Design a hook that pulls a box's rail down on a busway flange when one M6 screw is tightened from above. The screw is limited to 2.8 N m, and I want 800 N or more at the flange.

Datum is the screw's axis and the rail's top face. The flange's edge is 19.5 toward the busway and its back is 48.5 down. To the outside, the rail has a leg 9 to 11.5 from the axis whose lower edge, 18 down, can take a reaction. From 2 to 11 toward the busway this leg runs on to 40 down. On the other side, over the same 2 to 11, an inner leg stands 25.5 from the axis and reaches 30 down. The hook must stay between these legs so that it can't spin.

For fitting, the screw slides 27.5 away from the busway and the hook must then clear the flange. Flange depth varies, so allow 2 mm of take-up. The screw must find its thread in this piece, and there's no room for a loose nut. Indoors; 2,000 a year.

It works as a lever: the screw pulls in the middle, the hook bears on the flange, and a heel bears on the rail. An ear 10 to 18 mm behind the screw reaches under the outer leg's edge as the heel.

The screw gives 2.8 / (0.2 x 0.006) = 2,330 N, of which 2,330 x 18 / 37.5 = 1,120 N reaches the hook. Bending beside the thread is 1,120 x 19.5 / (26 x 3² / 6) = 560 MPa. Mild steel would yield, so this is 3 mm C45, punched, bent to a 4.5 inside radius, hardened, tempered to 350 to 390 HV, zinc plated, and baked straight after plating against hydrogen embrittlement. At that hardness it yields at about 950 MPa, 1.7 times the stress; left harder, it could crack under the screw's steady pull.

The Z is 31.5 high, which brings the hook to the flange 2 mm early. The hook reaches 35 from the screw: 15.5 of overlap when gripping, 12 of clearance when slid out. A width of 32 fits the 34.5 between the legs. A drawn collar gives 5.4 mm of M6 thread, as much as a nut. The tail runs on to 42 and turns up at 20 degrees.

CAD program (build123d, mm):

```python
"""Right line clamp. The origin is on the screw's axis, in the top face of the plate: 18 below the rail's top face
when the plate lies flat against the outer leg's edge. Z is up, and -Y points toward the busway."""

from math import radians, tan
from build123d import *

STRAP = 2.5
PLATE = 3
RAIL_SEAT = 11
RAIL_DEEP = 18
BUSWAY_DEEP = 37.5
CLAMP_NIP = 2  # take-up: the hook meets the flange this much early, and the clamp tips onto its heel
CLAMP_W, CLAMP_EDGE, CLAMP_WEB, CLAMP_HOOK = 32, 7.5, 13.5, 35  # the last three from the screw
CLAMP_TAIL = {"load": 12, "line": 42}
CLAMP_HEEL = {"load": STRAP, "line": RAIL_DEEP}  # the tail bears under the rail's top, or an ear on its edge
CLAMP_H = {end: RAIL_SEAT + BUSWAY_DEEP - CLAMP_NIP + PLATE - heel for end, heel in CLAMP_HEEL.items()}
CLAMP_BEND_R = 4.5
CLAMP_NOTCH_D = 12
COLLAR_H = 2.4  # makes the thread as long as a full nut's
EAR_L, EAR_FROM, EAR_TO = 6, 10, 18  # close to the screw, which keeps the clamp's bending low
KICK_L, KICK_ANGLE, KICK_W = 11, 20, 28  # the turned-up end of a line clamp's tail
RIB_W, RIB_H, RIB_PITCH, RIB_MARGIN = 4, 1, 18, 14
DOWN = (Align.CENTER, Align.CENTER, Align.MAX)


def bent(points, t, r=None):
    """Section of sheet t thick along its middle line; the inside radius is r, or one thickness."""
    with BuildSketch(mode=Mode.PRIVATE) as section:
        with BuildLine():
            FilletPolyline(points, radius=(r or t) + t / 2)
        trace(line_width=t)
    return section.sketch


def between(x0, x1, y0, y1, mode=Mode.ADD):
    """A rectangle by its limits, in the open sketch."""
    with Locations(((x0 + x1) / 2, (y0 + y1) / 2)):
        Rectangle(abs(x1 - x0), abs(y1 - y0), mode=mode)


end = "line"
hand = 1
formed = True

tail, height, back = CLAMP_TAIL[end], CLAMP_H[end], CLAMP_WEB + PLATE / 2
top, bottom = -PLATE / 2, PLATE / 2 - height
kick = [(tail, top + KICK_L * tan(radians(KICK_ANGLE))), (tail - KICK_L, top)] if end == "line" else [(tail, top)]
with BuildPart() as hook:
    with BuildSketch(Plane.YZ.offset(-CLAMP_EDGE)):
        add(bent([*kick, (-CLAMP_WEB, top), (-CLAMP_WEB, bottom), (-CLAMP_HOOK, bottom)], PLATE, CLAMP_BEND_R))
    extrude(amount=CLAMP_W)
    if end == "line":
        with BuildSketch():  # the ear bears on the rail's edge
            between(-CLAMP_EDGE - EAR_L, 0, EAR_FROM, EAR_TO)
        extrude(amount=-PLATE)
        with BuildSketch():  # beyond it the tail is narrower
            between(-CLAMP_EDGE, CLAMP_W - CLAMP_EDGE - KICK_W, EAR_TO, 2 * tail)
        extrude(amount=KICK_L, both=True, mode=Mode.SUBTRACT)
    else:
        with Locations((PLATE + CLAMP_NOTCH_D / 2 - CLAMP_EDGE, -CLAMP_HOOK)):  # notch in the hook's tip
            Hole(CLAMP_NOTCH_D / 2)
    if formed:
        Cylinder((6 + PLATE) / 2, PLATE + COLLAR_H, align=DOWN)  # drawn collar, tapped M6
        Hole(6 / 2)
    if formed and end == "load":
        for face, mode in ((back, Mode.ADD), (back - PLATE, Mode.SUBTRACT)):  # embossed ribs
            with BuildSketch(Plane.XZ.offset(face)):
                with Locations((CLAMP_W / 2 - CLAMP_EDGE, -height / 2)), GridLocations(RIB_PITCH, 0, 2, 1):
                    RectangleRounded(RIB_W + 2 * RIB_H, height - 2 * (RIB_MARGIN - RIB_H), PLATE / 2 + RIB_H)
            extrude(amount=RIB_H, taper=45, mode=mode)
    if hand < 0:
        mirror(about=Plane.XZ, mode=Mode.REPLACE)

result = hook.part
```
